The servo that sets the tail rotor's pitch hangs beside and below the boom root of a small helicopter. This part carries it. Datum: the rear one of two M3 bolts in the outer face of the airframe; x is forward, z up.

- Bolts at (0, 0) and (25, 0).
- Servo: output axis at (-45, -20), case 40.4 x 20 mm with its middle 10.1 mm ahead of that axis. Its four ear holes lie on 49.5 x 10 mm round the case's middle. The ears rest on the inboard face and the case points outboard.
- Rod force: along x at z = -31, 20.6 mm inboard of the mounting face. It is 32 N in flight and 109 N if the servo stalls.
- A blade aerial of 15 g is taped on outboard, its foot centred at (-56, -39).
- Engine vibration, outdoors. Make 10 a year.

Everything here lies in one plane, so a flat plate does the job: 2 mm 6061-T6, cut by laser and anodised, with no bends.

The servo drops through a window of 41.2 x 20.6 mm, and four 3.4 mm holes take its ears. Two more take the airframe's bolts. The outline runs from these back round the window, and its rear corner reaches lower to give the aerial's foot a surface.

The rod pulls beside the plate and so bends it. The weakest section is the two strips beside the window, 9.4 mm together, or 6.3 mm³. The rod pulls 21.6 mm from the plate's middle, which in flight gives at most 110 MPa. A stall would give 375 MPa, and 6061-T6 yields near 275; the servo's case, clamped across the window, must take its share, which is to be tested.

In the plate's own plane the same stall twists it with 109 × 31 = 3.4 N m. The bolts, 25 mm apart, hold that with 135 N each.

The model, in OpenSCAD:

```openscad
// Tail servo plate. x is forward and y up, counted from the helicopter's origin: the brief's datum, the rear bolt, lies at (-141, 276). z = 0 is the outboard face, and z points inboard.

$fn = 96;

CLEAR_3 = 3.4;
TAIL_SERVO = [-186, 256];
SERVO_LENGTH = 40.4;
SERVO_AXIS = 10.1;
SERVO_MID = SERVO_AXIS - SERVO_LENGTH / 2;
SERVO_HOLES = [for (x = [-1, 1], y = [-1, 1]) [SERVO_MID + x * 49.5 / 2, y * 5]];
BOOM_Z = 291;
CLAMP_BOLT = 15;
ROOT_CLAMPS = [-92, -116, -141];
PLATE_T = 2;

function unit(v) = v / norm(v);

// The arc of radius r that rounds corner p between its neighbours a and b.
function corner(a, p, b, r) =
    let (
        u = unit(a - p),
        v = unit(b - p),
        angle = acos(u * v),
        centre = p + unit(u + v) * r / sin(angle / 2),
        first = p + u * r / tan(angle / 2) - centre,
        start = atan2(first[1], first[0]),
        sweep = sign(cross(p - a, b - p)) * (180 - angle),
        steps = ceil($fn * abs(sweep) / 360)
    )
    [for (i = [0 : steps]) centre + r * [cos(start + sweep * i / steps), sin(start + sweep * i / steps)]];

// A polygon; the third number rounds that corner.
module outline(points) {
    n = len(points);
    xy = [for (p = points) [p[0], p[1]]];
    polygon([
        for (i = [0 : n - 1])
            each corner(xy[(i + n - 1) % n], xy[i], xy[(i + 1) % n], points[i][2])
    ]);
}

module oblong(x0, x1, y0, y1, r) {
    offset(r = r) offset(delta = -r)
        translate([x0, y0]) square([x1 - x0, y1 - y0]);
}

module bore(d, places) {
    for (p = places) translate(p) circle(d = d);
}

module servo_window(screw = CLEAR_3) {
    oblong(SERVO_MID - 20.6, SERVO_MID + 20.6, -10.3, 10.3, 2);
    bore(screw, SERVO_HOLES);
}

x = TAIL_SERVO[0];
z = TAIL_SERVO[1];
low = BOOM_Z - CLAMP_BOLT;

linear_extrude(PLATE_T)
    difference() {
        outline([
            [x - 22, z - 25, 4],
            [x, z - 25, 4],
            [x + 9, z - 16, 4],
            [x + 46, z - 16, 8],
            [ROOT_CLAMPS[1] + 5, low - 7, 3],
            [ROOT_CLAMPS[1] + 5, low + 5, 3],
            [x + 32, low + 5, 4],
            [x + 28, z + 14, 4],
            [x - 22, z + 14, 4]
        ]);
        translate(TAIL_SERVO) rotate(180) servo_window();
        bore(CLEAR_3, [for (i = [1, 2]) [ROOT_CLAMPS[i], low]]);
    }
```
